To read a robot elbow's true angle, its output's motion has to be brought through the hollow motor to an encoder at the back. The datum is the face of the output flange to which this part is screwed, with three M2.5 threads on radius 11.8 and a 17 mm hole. Behind it the rotor shaft, 18 mm in bore, spins at 3,000 rpm up to 108 mm. A 17 × 26 × 5 bearing sits from 109.5 to 114.5. The encoder ring seats at 115; it has a 15 mm bore with a flat 7 mm from its centre, is 3 mm long, and is clamped by an M15 × 1 nut 2.5 high. A grommet begins at 121.5. Two 2.4 mm wires and a 2.8 mm cable run inside, and a loose plug of 10.5 × 5.5 mm must pass. It carries no other load. Yearly need: 300.

The plug's diagonal is 11.9 mm, so the bore is 12. The outside is 16.98 mm, which slides into flange and bearing and leaves 0.5 mm to the spinning shaft; the wall between is 2.5 mm. It also shields the wires from the rotor.

A head 29.5 mm across and 3 mm thick takes the three screws. At 115 mm the tube steps down to 15 mm, and this shoulder squares the encoder ring. A small undercut, 0.7 wide and 0.25 deep, lets the ring seat fully in the corner. A 0.5 mm flat along the tail keys it, and the nut clamps it. The tail ends at 121 mm, just short of the grommet, and the bore is chamfered or broken at both ends where the wires pass.

With hardly any load, aluminium 6061-T6 is strong enough. It is turned in one piece, so head, bearing seat and encoder seat run true to each other; only the flat and the holes are milled.

CAD program (CadQuery, mm):

```python
"""Elbow output tube. z = 0 is the joint's turning seam; the flange's face, from which the brief measures, lies at z = 14.5."""

import math
import cadquery as cq

LEAD_IN = 0.5  # chamfer on spigots, seats and shaft ends
EDGE = 0.3  # broken edge
SLIP = 0.02  # on the diameter, in flange and bearing
CLEARANCE = {2: 2.4, 2.5: 2.9, 3: 3.4, 4: 4.5, 5: 5.5, 6: 6.6, 8: 9, 10: 11, 16: 17.5}

DEPTH = 14  # length of the spigot
FLOOR = DEPTH + 0.5
WEB = 8.5  # output flange
SEAL_PLATE = 2
GEAR_LENGTH = 37
MOTOR_LENGTH = 34
CAN_BACK = 4.5  # under the deck
FACE = FLOOR + WEB  # output face of the gear
BRIM = FACE + GEAR_LENGTH  # back of the gear
DECK = BRIM + SEAL_PLATE + 2.5 + MOTOR_LENGTH + CAN_BACK  # floor of the recess in the motor housing's back, on which brake, encoders and boards stand

TUBE_D, TUBE_BORE, TUBE_HEAD, TUBE_HEAD_THICK, TUBE_SCREW_R = 17, 12, 29.5, 3, 11.8
TUBE_NUT_D, TUBE_NUT_HEIGHT = 15, 2.5
DISC_GAP = 1
DISC_HUB, DISC_FLAT, DISC_UNDERCUT = (21, 3), 0.5, (0.7, 0.25)  # diameter and length of the output ring's hub; depth of the flat that keys a ring; width and depth
FLANGE_Z = 20
FLANGE_THICK = 3
FLANGE_TOP = FLANGE_Z + FLANGE_THICK
READER_THICK = 2.5
OUTPUT_DISC_Z = FLANGE_TOP + READER_THICK + DISC_GAP
TUBE_END = OUTPUT_DISC_Z + DISC_HUB[1] + TUBE_NUT_HEIGHT + 0.5


def chamfered(profile):
    """The corners of a half section, with each (r, z, chamfer) replaced by the two ends of its chamfer."""
    points = []
    for before, corner, after in zip(profile[-1:] + profile[:-1], profile, profile[1:] + profile[:1]):
        if len(corner) == 2:
            points.append(corner)
            continue
        for other in (before, after):
            share = corner[2] / math.dist(corner[:2], other[:2])
            points.append(tuple(c + (o - c) * share for c, o in zip(corner[:2], other[:2])))
    return points


def output_tube_profile():
    """Its head is screwed to the output flange; a nut clamps the encoder ring against the undercut shoulder at its tail."""
    shoulder, end, r = DECK + OUTPUT_DISC_Z, DECK + TUBE_END, (TUBE_D - SLIP) / 2
    tail_r, neck_r, seat = TUBE_NUT_D / 2, TUBE_NUT_D / 2 - DISC_UNDERCUT[1], shoulder + DISC_UNDERCUT[0]
    return [(TUBE_BORE / 2, FLOOR - TUBE_HEAD_THICK, LEAD_IN), (TUBE_HEAD / 2, FLOOR - TUBE_HEAD_THICK, EDGE), (TUBE_HEAD / 2, FLOOR), (r, FLOOR),
            (r, shoulder), (neck_r, shoulder), (neck_r, seat), (tail_r, seat), (tail_r, end, LEAD_IN), (TUBE_BORE / 2, end, EDGE)]


def disc_flat(nut_d, shoulder, end):
    """What is milled off a tail to key an encoder ring."""
    return (
        cq.Workplane("XY", origin=(0, nut_d / 2 - DISC_FLAT, shoulder))
        .box(nut_d, DISC_FLAT, end - shoulder, centered=(True, False, False))
    )


def output_tube():
    screw_holes = (
        cq.Workplane("XY", origin=(0, 0, FLOOR))
        .polarArray(TUBE_SCREW_R, 60, 360, 3)
        .circle(CLEARANCE[2.5] / 2)
        .extrude(-TUBE_HEAD_THICK)
    )
    return (
        cq.Workplane("XZ")
        .polyline(chamfered(output_tube_profile()))
        .close()
        .revolve(360, (0, 0, 0), (0, 1, 0))
        .cut(screw_holes)
        .cut(disc_flat(TUBE_NUT_D, DECK + OUTPUT_DISC_Z, DECK + TUBE_END))
    )


result = output_tube()
```
